A welding robot's wrist body swings about y and carries a tool flange that turns about x. The axes cross at the datum.

1. Joint gear at y = −107: 62 mm spigot, 3 mm long; six M4 threads at radius 26, ±72°, ±95° and ±118° from x, and a 4 mm pin at 0°.
2. Flange bearing: 116 mm outside, back at x = 58, six M4 screws on a 104 mm circle. Behind it, an 85.2 mm gear at x = 46–56, then a 46 × 56 × 6 seal on the gear's 46 mm neck, which reaches back to x = 20.
3. Drive shaft on y, in a 26 mm sleeve whose flange is screwed down at y = −99.5 by four M3 on a 36 mm circle. Its bevel pinion is 16.8 mm across.
4. Pinion shaft along x at y = −48, in a 30 mm eccentric sleeve (x = 21–45, z = 0.5) that is turned and locked from outside. Its 31 mm bevel gear goes in from behind. A plug with a 34 × 1.5 O-ring closes that way at x = −38, held by two M4 screws at z = ±23.5.
5. A 26 mm cable passes along x.
6. Peak torque about y: 43 N m. Grease stays inside.
7. 1,000 a year.
8. Two M6 grease ports: one to the bevel gears from +z, at x = 16.5, y = −48; one to the flange's gear from +y, at x = 49, z = 0.
9. Two 3 mm holes, 4 mm deep, for the zeroing gauge: in the hub at y = −100, facing −z but 5° toward −x; in the ring at x = 54, midway between +y and +z.
10. Three M3 threads for the user's cable brackets, at x = 59, y = −104 and z = −26, −6 and 14.

Two gear rooms and a cable passage, all along x, call for cores, so I cast it in sand from A356 and bore the seats. A die would not pay at 1,000 a year.

The pattern parts at z = 0. Square to that parting, the hub's end at y = −26 and the ring's back at x = 18 would drag in the sand, so both lean back 1.5° from it, and they meet in a 3 mm radius instead of a sharp corner. Round the hub's flanks, where it runs into the ring's side, the pattern maker lays in the same radius in wax.

The hub's front can't lean: at z = −26 it would fall 0.7 mm short of the bracket's thread, and a bracket would rock on the parting line. So it is cast 2 mm proud and milled flat at x = 59; close beside the ring it is faced with the ring at x = 60.

The outside is a 96 mm hub about y joined to a 124 mm ring about x. The ring leaves 4 mm round the bearing seat. Behind the seat an 88 mm bore clears the gear by 1.4 mm and leaves 16–18 mm of wall for the M4 threads.

The gear's 46 mm neck turns in the 48 mm cable passage. A sand core can sit 1 mm off, which is the whole gap, and in a passage left as cast the neck would then rub. So the passage is cored at 44 mm and bored to 48 mm along with the seal's seat.

The bevel gear enters through a 34 mm bore from the rear, whose mouth is stepped for an O-ring and a plug. The pinion reaches it through a 17.5 mm bore.

Two M5 set screws, 11 mm apart, come down on the eccentric sleeve; easing one and tightening the other turns it, and both together lock it.

Metal alone would leave grease two ways out: along the set screws' threads, and past the back of the flange bearing, where the pinion's 17 mm bore leaves only 1.5 mm of land. So the set screws go in with a low-strength anaerobic thread sealant, which still lets them be reset, and the bearing's back and rim are bedded in a thin film of anaerobic flange sealant.

Six M4 screws hold the joint gear from the far side, through deep counterbores. At peak each must hold 43 / (6 × 0.026) = 276 N by friction, which needs 1.8 kN of preload.

CAD program (build123d, mm):

```python
"""Wrist body."""

import math
from functools import cache
from typing import NamedTuple
from build123d import *

CUT = Mode.SUBTRACT


class Bolts(NamedTuple):
    """A pattern of like screws: heads bear at seat on the side way, and the tapped piece begins at face."""
    frame: Location
    way: str
    seat: float
    face: float
    points: list
    d: float
    length: float


def polar(radius, angle, centre=(0, 0)):
    return centre[0] + radius * math.cos(math.radians(angle)), centre[1] + radius * math.sin(math.radians(angle))


def ring(circle, count, start=0, centre=(0, 0)):
    return [polar(circle / 2, start + k * 360 / count, centre) for k in range(count)]


def grid(us, vs):
    return [(u, v) for u in us for v in vs]


def square(side, r=0, centre=(0, 0), turn=0):
    return [(*p, r) for p in ring((side - 2 * r) * math.sqrt(2), 4, 45 + turn, centre)]


def moved(points, centre, turn=0):
    """Points or circles, turned about the origin and then carried to a centre."""
    return [(*polar(math.hypot(u, v), math.degrees(math.atan2(v, u)) + turn, centre), *r) for u, v, *r in points]


SHOULDER = (185, 445)  # axis 2: ahead of axis 1, above the floor
LOWER_ARM_LENGTH = 580
ELBOW_OFFSET = 200
FOREARM_LENGTH = 650
LEAN_BACK, FOREARM_RISE, WRIST_BEND = 29, 33, 100
FLOOR = Location()  # frame of base and turret
LOWER = Pos(SHOULDER[0], 0, SHOULDER[1]) * Rot(0, -LEAN_BACK, 0)  # z along the lower arm
UPPER = LOWER * Pos(0, 0, LOWER_ARM_LENGTH) * Rot(0, LEAN_BACK - FOREARM_RISE, 0) * Pos(0, 0, ELBOW_OFFSET)  # x is axis 4
WRIST = UPPER * Pos(FOREARM_LENGTH, 0, 0) * Rot(0, WRIST_BEND, 0)  # y is axis 5, x is axis 6
ARM_TOP, ELBOW_AXIS, WRIST_AXIS = (0, LOWER_ARM_LENGTH), (0, -ELBOW_OFFSET), (FOREARM_LENGTH, 0)
LEAD_IN = 0.5
DRAFT = 1.5  # degrees, from the pattern's parting at z = 0
PLATE = 3
PITCH = {3: 0.5, 4: 0.7, 5: 0.8, 6: 1, 8: 1.25, 10: 1.5, 12: 1.75, 16: 2}
TAP_DRILL = {3: 2.5, 4: 3.3, 5: 4.2, 6: 5, 8: 6.8, 10: 8.5, 12: 10.2}
CLEARANCE = {3: 3.4, 4: 4.5, 5: 5.5, 6: 6.6, 8: 9, 10: 11, 12: 13.5, 16: 18}
COUNTERBORE = {3: 6.5, 4: 8, 5: 10, 6: 11, 8: 14, 10: 18, 12: 20, 16: 34}
GLAND_W = 2
GLAND_DEPTH = 1.2
SUN_TEETH = 12
ZERO_HOLE = (3, 4)  # diameter and depth of the reamed holes for the zeroing gauge
RING_TEETH = 84
DISC_R = 200
MOTOR_1_FACE = 151
DRUM_D = 200
ROLL_HUB_D = 192
ROOT_FACE = 228
BEND_UNIT = (82, 66, 62, -125, -141, -107)  # flange, pilot and output diameters; seat, front and output faces
WRIST_HUB_D, WRIST_HUB_FROM, WRIST_HUB_TO = 96, -110, -26
WRIST_RING_D = 124
WRIST_REAR = 18
WRIST_FRONT = 60
OFFSET_SHAFT = (-(SUN_TEETH + RING_TEETH) / 2, 0)  # module 1
RING_GEAR, BEVEL_ROOM, BEVEL_BACK = (46, 56), 34, 21
ECCENTRIC = (30, BEVEL_BACK, 45)
THROW = 0.5
ECCENTRIC_AT, PINION_ROOM = (OFFSET_SHAFT[0], THROW), 17
SETTING_FLAT = (12, 28.5, 36.5)
LOCK_SCREW, LOCK_MOUTH = (5, 10), 22  # two set screws on the setting flat turn the sleeve and lock it; where their threads begin
LOCK_SPOT = (8, 37)  # diameter and level of the spot faces over them
LOCK_AT = moved(grid((0,), (-5.5, 5.5)), (sum(SETTING_FLAT[1:]) / 2, OFFSET_SHAFT[0]))
CROSS_BORES = [(44, -99.5), (26, -71.5), (17.5, -58)]  # diameter, floor
BEVEL_SHIM = (26.1, 32, 0.5)
SLEEVE_FLANGE = 3
WRIST_PLUG, WRIST_PLUG_FACE, WRIST_PLUG_T = [(*OFFSET_SHAFT, 21), (OFFSET_SHAFT[0], 23.5, 5), (*OFFSET_SHAFT, 21), (OFFSET_SHAFT[0], -23.5, 5)], -38, 5
REAR_SEAL = (46, 56, 6)
CROSS_ROLLER = (55, 84, 116, 58, 73)  # bore, race and outside diameters; from, to
FLANGE_D = 80


def cover_screws(frame, way, face, points, d, length, thickness=PLATE):
    return Bolts(frame, way, face + (thickness if way[0] == "+" else -thickness), face, points, d, length)


def dowels(frame, way, face, points, d, length):
    """Dowels stand half their length out of the piece that they are pressed into."""
    return cover_screws(frame, way, face, points, d, length, length / 2)


DRESS_HOLES = {"Forearm": Bolts(UPPER, "-y", -128, -128, grid((237,), (-36, 16)), 4, 6),  # for the user's cable brackets
               "Forearm hub": Bolts(UPPER, "+z", ROOT_FACE, ROOT_FACE, [(0, -88)], 5, 7),
               "Wrist body": Bolts(WRIST, "+x", WRIST_FRONT - 1, WRIST_FRONT - 1, grid((-104,), (-26, -6, 14)), 3, 5)}
WRIST_SCREWS = cover_screws(WRIST, "+y", BEND_UNIT[5], [polar(26, side * a) for side in (-1, 1) for a in (72, 95, 118)], 4, 35, 27)
CAP_SCREWS = cover_screws(WRIST, "+x", CROSS_ROLLER[3], ring(104, 6, 30), 4, 35, 25)
SLEEVE_SCREWS = cover_screws(WRIST, "-y", CROSS_BORES[0][1], ring(36, 4, 45), 3, 10, BEVEL_SHIM[2] + SLEEVE_FLANGE)
WRIST_PLUG_SCREWS = cover_screws(WRIST, "-x", WRIST_PLUG_FACE, [ear[:2] for ear in WRIST_PLUG[1::2]], 4, 12, WRIST_PLUG_T)
WRIST_DOWEL = dowels(WRIST, "-y", BEND_UNIT[5], [(26, 0)], 4, 12)
PLUGS = {"barrel": Bolts(FLOOR, "+z", SHOULDER[1] + 93, SHOULDER[1] + 93, [(SHOULDER[0], -60)], 6, 8),
         "shoulder": Bolts(LOWER, "-y", -181, -181, [(14, -38)], 6, 8),
         "elbow": Bolts(LOWER, "-y", -123, -123, [(0, LOWER_ARM_LENGTH + 8)], 6, 8),
         "wrist": Bolts(WRIST, "+z", 42, 42, [(16.5, OFFSET_SHAFT[0])], 6, 8),
         "ring": Bolts(WRIST, "+y", 58, 58, [(49, 0)], 6, 8),
         "leg": Bolts(UPPER, "-x", -68, -68, [(-42, ELBOW_AXIS[1])], 6, 8)}
PORTS = {**PLUGS, "hub": Bolts(FLOOR, "+z", MOTOR_1_FACE, MOTOR_1_FACE, [(0, -71)], 6, 8)}
GREASE_WAYS = {"hub": 52, "barrel": 34, "shoulder": 34, "elbow": 30, "wrist": 28, "ring": 16, "leg": 22}


def spot(axis, level, u=0, v=0):
    """The point at a level along an axis; u and v are the other two coordinates, in the order x, y, z."""
    return Vector({"x": (level, u, v), "y": (u, level, v), "z": (u, v, level)}[axis[-1]])


def sign(way):
    return -1 if way[0] == "-" else 1


def corners(circles, inset=0):
    """Each corner of an outline: its centre, its radius, and the directions of the outward normal before and after it."""
    normals = [math.degrees(math.atan2(b[1] - a[1], b[0] - a[0]) - math.acos((a[2] - b[2]) / math.dist(a[:2], b[:2])))
               for a, b in zip(circles, [*circles[1:], circles[0]])]
    return [((u, v), r - inset, start, start + (end - start) % 360 - 360 * (r < 0))
            for (u, v, r), start, end in zip(circles, [normals[-1], *normals], normals)]


def sketch(circles, axis, level, inset=0):
    """The face inside an outline, square to an axis."""
    if len(circles) == 1:
        u, v, r = circles[0]
        return Face(Wire.make_circle(r - inset, Plane(spot(axis, level, u, v), z_dir=spot(axis, 1))))
    arcs = [[spot(axis, level, *polar(r, angle, centre)) for angle in (a, (a + b) / 2, b)] for centre, r, a, b in corners(circles, inset)]
    edges = []
    for arc, following in zip(arcs, [*arcs[1:], arcs[0]]):
        if (arc[0] - arc[2]).length > 1e-4:
            edges.append(Edge.make_three_point_arc(*arc))
        edges.append(Edge.make_line(arc[2], following[0]))
    return Face(Wire(edges))


def prism(circles, axis, a, b, mode=Mode.ADD, inset=0):
    """Extrudes an outline from level a to level b."""
    return extrude(sketch(circles, axis, a, inset), abs(b - a), dir=spot(axis, b - a).normalized(), mode=mode)


def rod(d, axis, a, b, points=((0, 0),), mode=Mode.ADD):
    """Extrudes a circle at each point."""
    return extrude([sketch([(*p, d / 2)], axis, a) for p in points], abs(b - a), dir=spot(axis, b - a).normalized(), mode=mode)


def bore(d, axis, a, b, points=((0, 0),)):
    return rod(d, axis, a, b, points, CUT)


def turned(profile, axis, at=(0, 0), mode=Mode.ADD):
    """Revolves a closed profile of (diameter, level) points."""
    face = Face(Wire.make_polygon([spot(axis, level, at[0] + d / 2, at[1]) for d, level in profile]))
    return revolve(face, Axis(spot(axis, 0, *at), spot(axis, 1)), mode=mode)


def seat(d, axis, mouth, floor, at=(0, 0)):
    """An H7 bore with a lead-in."""
    step = math.copysign(LEAD_IN, floor - mouth)
    return turned([(0, mouth), (d + 2 * LEAD_IN, mouth), (d, mouth + step), (d, floor), (0, floor)], axis, at, CUT)


def level_edges(shape, axis, level):
    along = spot(axis, 1)
    return [e for e in shape.edges() if all(abs((e @ t).dot(along) - level) < 1e-4 for t in (0, 0.3, 1))]


def thread_depth(bolts):
    return bolts.length - abs(bolts.seat - bolts.face) + math.ceil(1.5 * PITCH[bolts.d])


def tapped(*patterns):
    """Tapped holes, with the tap drill going two pitches further."""
    holes = []
    for b in patterns:
        depth, core = thread_depth(b), TAP_DRILL[b.d]
        with BuildPart() as hole:
            turned([(0, LEAD_IN), (b.d, LEAD_IN), (b.d, -depth), (core, -depth), (core, -depth - 2 * PITCH[b.d]), (0, -depth - 2 * PITCH[b.d])], "z")
        holes += [facing(b.way, b.face, p) * hole.part for p in b.points]
    add(holes, mode=CUT)


def cleared(bolts, sink=0):
    """Clearance holes, counterbored by sink."""
    bore(CLEARANCE[bolts.d], bolts.way, bolts.seat, bolts.face, bolts.points)
    if sink:
        bore(COUNTERBORE[bolts.d], bolts.way, bolts.seat, bolts.seat + sign(bolts.way) * sink, bolts.points)


def dowel_depth(pins):
    return pins.length / 2 + 1


def dowelled(*patterns):
    """Reamed blind holes, on whichever side of the joint the piece lies."""
    for pins in patterns:
        bore(pins.d, pins.way, pins.face - dowel_depth(pins), pins.face + dowel_depth(pins), pins.points)


def facing(way, level, at=(0, 0)):
    """The place whose z points along way."""
    return Plane(spot(way, level, *at), x_dir=spot(way, 0, 1, 0), z_dir=spot(way, sign(way))).location


ZERO_MARKS = [  # angle about the axis, then for both pieces: the axis and its place in the piece, radius and level
    (90, ("Base", "+z", (0, 0), 174.5, 134), ("Turret", "+z", (0, 0), DISC_R, 164)),
    (-11, ("Turret", "+y", SHOULDER, 94.5, -106), ("Lower arm", "+y", (0, 0), 71, -160)),
    (-136, ("Lower arm", "+y", ARM_TOP, 58, -107), ("Elbow housing", "+y", ELBOW_AXIS, 70, -44)),
    (-60, ("Elbow housing", "+x", (0, 0), DRUM_D / 2, 196), ("Forearm hub", "+z", (0, 0), ROLL_HUB_D / 2, 216)),
    (95, ("Forearm", "+y", WRIST_AXIS, 52, -124), ("Wrist body", "+y", (0, 0), WRIST_HUB_D / 2, -100)),
    (45, ("Wrist body", "+x", (0, 0), WRIST_RING_D / 2, 54), ("Tool flange", "+z", (0, 0), FLANGE_D / 2, 91.5))]


def zero_places(piece):
    return [facing(way, 0, at) * Rot(0, 0, angle) * facing("+x", radius, (0, level)) for angle, *sides in ZERO_MARKS for name, way, at, radius, level in sides if name == piece]


def zero_holes(piece):
    d, depth = ZERO_HOLE
    add([place * Pos(0, 0, -depth) * Solid.make_cylinder(d / 2, 2 * depth) for place in zero_places(piece)], mode=CUT)


@cache
def wrist_skin():
    outer, front = WRIST_HUB_FROM - 2, WRIST_FRONT + 2
    with BuildPart() as skin:
        prism([(0, 0, WRIST_HUB_D / 2), (front - 11, -40, 10), (front - 11, 22, 10)], "y", outer, WRIST_HUB_TO + 1)
        fillet(level_edges(skin, "y", WRIST_HUB_TO + 1), 6)
        faced("x", WRIST_PLUG_FACE - 2, -20, EVERYWHERE)
        with BuildPart() as housing:
            turned([(0, WRIST_REAR - 4), (106, WRIST_REAR - 4), (WRIST_RING_D, front - 8), (WRIST_RING_D, front), (0, front)], "x")
            fillet(level_edges(housing, "x", WRIST_REAR - 4), 20)
        nook = square(200, 3, (WRIST_REAR - 100, WRIST_HUB_TO + 100))  # it gives hub's end and ring's back their draft, and the corner its radius
        with BuildPart(mode=CUT):
            for end in (-70, 70):
                loft([sketch(nook, "z", level, -abs(level) * math.tan(math.radians(DRAFT))) for level in (0, end)], ruled=True)
    return skin.part


def faced(axis, level, reach, circles):
    """Takes the stock off a face, inside an outline."""
    prism(circles, axis, level, level + reach, CUT)


EVERYWHERE = square(2000)


def grease_port(name):
    plug, depth = PORTS[name], GREASE_WAYS[name]
    tapped(plug)
    bore(TAP_DRILL[plug.d], plug.way, plug.face, plug.face - sign(plug.way) * depth, plug.points)
    bore(COUNTERBORE[plug.d], plug.way, plug.face, plug.face + sign(plug.way) * 8, plug.points)


@cache
def wrist_rooms():
    with BuildPart() as rooms:
        turned([(0, WRIST_REAR - 6), (44, WRIST_REAR - 6), (44, RING_GEAR[0]), (82, RING_GEAR[0]), (82, WRIST_FRONT + 10), (0, WRIST_FRONT + 10)], "x")
        rod(BEVEL_ROOM - 4, "x", -WRIST_HUB_D / 2 - 8, BEVEL_BACK - 2, [OFFSET_SHAFT])
    return rooms.part


floor = RING_GEAR[0] - 2
with BuildPart() as body:
    add(wrist_skin())
    add(wrist_rooms(), mode=CUT)
    faced("x", WRIST_FRONT, 10, EVERYWHERE)
    faced("x", DRESS_HOLES["Wrist body"].face, 10, square(200, 0, (-WRIST_RING_D / 2 - 101, 0)))  # the brackets' seat, clear of the ring
    faced("y", WRIST_HUB_FROM, -10, EVERYWHERE)
    seat(CROSS_ROLLER[2], "x", WRIST_FRONT, CROSS_ROLLER[3])
    bore(RING_TEETH + 4, "x", WRIST_FRONT, floor)
    seat(REAR_SEAL[1], "x", floor, floor - REAR_SEAL[2])
    bore(REAR_SEAL[0] + 2, "x", floor, WRIST_REAR - 6)  # the gear's neck turns in it
    faced("x", WRIST_PLUG_FACE, -20, EVERYWHERE)
    bore(BEVEL_ROOM + 2 * GLAND_W, "x", WRIST_PLUG_FACE, WRIST_PLUG_FACE + GLAND_DEPTH, [OFFSET_SHAFT])
    seat(BEVEL_ROOM, "x", WRIST_PLUG_FACE + GLAND_DEPTH, BEVEL_BACK, OFFSET_SHAFT)
    seat(ECCENTRIC[0], "x", *ECCENTRIC[1:], ECCENTRIC_AT)
    bore(PINION_ROOM, "x", ECCENTRIC[2], WRIST_FRONT, [OFFSET_SHAFT])
    bore(LOCK_SCREW[0], "z", 0, LOCK_MOUTH, LOCK_AT)
    bore(CLEARANCE[LOCK_SCREW[0]], "z", LOCK_MOUTH, LOCK_SPOT[1], LOCK_AT)
    bore(LOCK_SPOT[0], "z", LOCK_SPOT[1], WRIST_HUB_D, LOCK_AT)
    seat(BEND_UNIT[2], "y", WRIST_HUB_FROM, BEND_UNIT[5])
    for d, end in CROSS_BORES[::2]:
        bore(d, "y", WRIST_HUB_FROM, end)
    seat(CROSS_BORES[1][0], "y", SLEEVE_SCREWS.face, CROSS_BORES[1][1])
    cleared(WRIST_SCREWS, 56)
    tapped(CAP_SCREWS, SLEEVE_SCREWS, WRIST_PLUG_SCREWS, DRESS_HOLES["Wrist body"])
    dowelled(WRIST_DOWEL)
    grease_port("wrist")
    grease_port("ring")
    zero_holes("Wrist body")

result = body.part
```
